This plate closes one side of a cylinder's linkage chamber and carries its sensing gear, so that everything comes off in one piece. All positions are from the centre of the screw pattern, forward and up. The opening runs from -16.5 to 27.5 and ±17 mm, in a flat face 50 mm high. Four M4 threads lie on 50 x 40 mm.

Outside sits a sensor head 18 mm wide, from -2 to 16 mm, held by one M5 screw at (3, 0). Its leads pass in through a 9 mm hole at (11, -3.7), which also has to let sensing units 7 x 4 mm through. Inside, a holder is fixed by two M3 screws at (1, -12) and (1, 11.2), and its back stands 3 mm inside the body's side face. Weld spatter strikes the outside. The number is 600 a year.

The threads decide the thickness. A plain 3 mm plate gives an M5 screw fewer than four turns, while 6 mm all over would stand out further than a cover needs. I keep 3 mm at the rim and leave a 21 x 31 mm pad, 3 mm proud on the inside, where all three threads lie. They are then 6 mm long, and the pad's face is where the holder needs its seat.

The pad fits within the opening, with 1.5 mm to spare above and below. S235 resists spatter; the blank is laser cut, its inner face milled down round the pad, and the whole blackened.

The outline is 62 x 49 mm and overlaps the opening on every side. Its four screws are countersunk, to lie flush. The head covers the outer ends of the threads and the lead hole, so no spatter gets in there.

CAD program (CadQuery, mm):

```python
"""Sensor plate. The head covers all four further holes.

It lies with its outer face up, about the centre of the screw pattern: x is forward, y is up on the cylinder.
The constants count x from the cylinder's rear face and z from its underside; on_plate turns them into the plate's x and y.
"""

import cadquery as cq

HEIGHT = 50
MID = HEIGHT / 2
PLATE_X, PLATE_L, PLATE_H, PLATE_T, PLATE_R, PLATE_EDGE = 36.5, 62, 49, 3, 0.6, 0.4
PLATE_PITCH_X, PLATE_PITCH_Z = 50, 40
PLATE_CLEAR_D, PLATE_SINK_D = 4.5, 8.2
HEAD_SCREW_X, HEAD_SCREW_D = 39.5, 5
PAD_AT, PAD_L, PAD_H, PAD_T, PAD_R = (42.5, MID), 21, 31, 3, 2  # x, z; inside the sensor plate, for its threads and the holder
LEAD_AT = (47.5, 21.3)
LEAD_HOLE_D = 9
SENSOR_Z = 36.2
LEG_X = 37.5
HOLDER_SCREWS = [(LEG_X, 13), (LEG_X, SENSOR_Z)]
HOLDER_SCREW_D = 3


def make_blanking_plate():
    """Its outer face is up."""
    return (
        cq.Workplane("XY")
        .rect(PLATE_L, PLATE_H)
        .extrude(PLATE_T)
        .edges("|Z")
        .fillet(PLATE_R)
        .faces(">Z")
        .edges()
        .chamfer(PLATE_EDGE)
        .faces(">Z")
        .workplane(origin=(0, 0, 0))
        .rarray(PLATE_PITCH_X, PLATE_PITCH_Z, 2, 2)
        .cskHole(PLATE_CLEAR_D, PLATE_SINK_D, 90)
    )


def on_plate(x, z):
    return x - PLATE_X, z - MID


def make_pad():
    return (
        cq.Workplane("XY")
        .moveTo(*on_plate(*PAD_AT))
        .rect(PAD_L, PAD_H)
        .extrude(-PAD_T)
        .edges("|Z")
        .fillet(PAD_R)
    )


plate = (
    make_blanking_plate()
    .union(make_pad())
    .faces(">Z")
    .workplane(origin=(0, 0, 0))
    .pushPoints([on_plate(HEAD_SCREW_X, MID)])
    .hole(HEAD_SCREW_D)
    .faces(">Z")
    .workplane(origin=(0, 0, 0))
    .pushPoints([on_plate(*LEAD_AT)])
    .hole(LEAD_HOLE_D)
    .faces(">Z")
    .workplane(origin=(0, 0, 0))
    .pushPoints([on_plate(x, z) for x, z in HOLDER_SCREWS])
    .hole(HOLDER_SCREW_D)
)

result = plate
```
